- Job: one of two upright side frames that carry the instrument deck of a wall-climbing robot above its base plate.
- Datum: middle of the foot, on the base plate; lengths run fore and aft.
- Below: M4 screws come up through the plate at ±58.
- Above: the deck's underside is at 109; its M4 screws come down at -110, -15 and +110.
- In the way: two cross walls pass through at right angles, with outer faces at ±34, 50 high. Seal lips start at ±92 on the plate and curl up to 38 high at ±106. Behind them turn rollers of 79.3 radius, with their axes at ±190, 24.3 up.
- Loads: 270 N across its face at the top when the robot travels sideways. In a fall onto the rope, 1.2 kN lengthwise at the top, while the front deck screw lifts with 0.85 kN.
- Outdoors, dry and dusty. 20 a year.

The sideways load decides the thickness. With deck and plate both holding it upright, 270 N x 109 mm / 2 gives 14.7 N m at the foot. Two M4 screws resist that with only half the plate's thickness as lever: 1.8 kN each at 8 mm. A 5 mm plate would need 2.9 kN and leave 0.5 mm beside each thread. So I cut it from 8 mm 6061-T6 by laser, and tap the edges 14 mm deep.

A notch 68.6 wide and 50.3 high straddles the cross walls with 0.3 mm to spare. The foot ends at ±80, clear of the seal lips, and the sides lean out to ±122 to reach the deck's end screws. They pass the curled lips by 7.6 mm and the rollers by 9.8 mm. Three windows with 8 mm corners take out mass. They leave sloping outer legs about 10 mm wide, and stop short of the edge threads.

The part in build123d (millimetres):

```python
"""Cheek. Straddles the cross walls and carries the deck. Lies flat: y is the height above the base plate."""

from build123d import *

PITCH = {3: 0.5, 4: 0.7, 5: 0.8, 6: 1, 8: 1.25, 10: 1.5, 12: 1.75}
TAP_DRILL = {3: 2.5, 4: 3.3, 5: 4.2, 6: 5}
EDGE_THREAD = 14
BELT_BACK = 2
FOAM = 40
RUNNER_T = 5
FLOOR_Z, FLOOR_T = FOAM + BELT_BACK + RUNNER_T, 8
FLOOR_TOP = FLOOR_Z + FLOOR_T
WALL_Y = 30
WALL_T = 8
WALL_H = 50
WALL_OUT = WALL_Y + WALL_T / 2
CHEEK_T = 8
CHEEK_FOOT = 80
CHEEK_HEAD = 122
CHEEK_FOOT_Y, CHEEK_HEAD_Y = (-58, 58), (-110, -15, 110)
DECK_Z = 164
UP = (Align.CENTER, Align.CENTER, Align.MIN)
CUT = Mode.SUBTRACT
Y = Vector(0, 1, 0)
Z = Vector(0, 0, 1)


def boss(d, length, at=(0, 0, 0), along=Z, mode=Mode.ADD):
    with Locations(Plane(origin=at, z_dir=along)):
        Cylinder(d / 2, length, align=UP, mode=mode)


def bore(d, depth, at=(0, 0, 0), along=Z):
    boss(d, depth, at, along, CUT)


def drilled(d, depth, at, along):
    """A blind hole that ends in the drill's point."""
    bore(d, depth, at, along)
    with Locations(Plane(origin=Vector(at) + along * depth, z_dir=along)):
        Cone(d / 2, 0, 0.3 * d, align=UP, mode=CUT)


def tapped(d, depth, at, along):
    """A blind thread, drilled three pitches deeper."""
    drilled(TAP_DRILL[d], depth + 3 * PITCH[d], at, along)
    bore(d, depth, at, along)


def outline(*points, mode=Mode.ADD):
    """A polygon through the points, in either sense."""
    turn = sum(a[0] * b[1] - a[1] * b[0] for a, b in zip(points, points[1:] + points[:1]))
    Polygon(*(points if turn > 0 else points[::-1]), align=None, mode=mode)


high = DECK_Z - FLOOR_TOP
with BuildPart() as part:
    with BuildSketch():
        outline((-CHEEK_FOOT, 0), (CHEEK_FOOT, 0), (CHEEK_HEAD, high - 20), (CHEEK_HEAD, high), (-CHEEK_HEAD, high), (-CHEEK_HEAD, high - 20))
        Rectangle(2 * WALL_OUT + 0.6, 2 * WALL_H + 0.6, mode=CUT)
        with BuildSketch(mode=CUT) as windows:
            for side in (-1, 1):
                outline(*[(side * x, y) for x, y in ((44, 22), (79, 22), (110, high - 21), (92, high - 12), (44, high - 12))])
            with Locations((0, 74)):
                Rectangle(70, 28)
            fillet(windows.vertices(), 8)
    extrude(amount=CHEEK_T / 2, both=True)
    for x in CHEEK_FOOT_Y:
        tapped(4, EDGE_THREAD, (x, 0, 0), Y)
    for x in CHEEK_HEAD_Y:
        tapped(4, EDGE_THREAD, (x, high, 0), -Y)

result = part.part
```
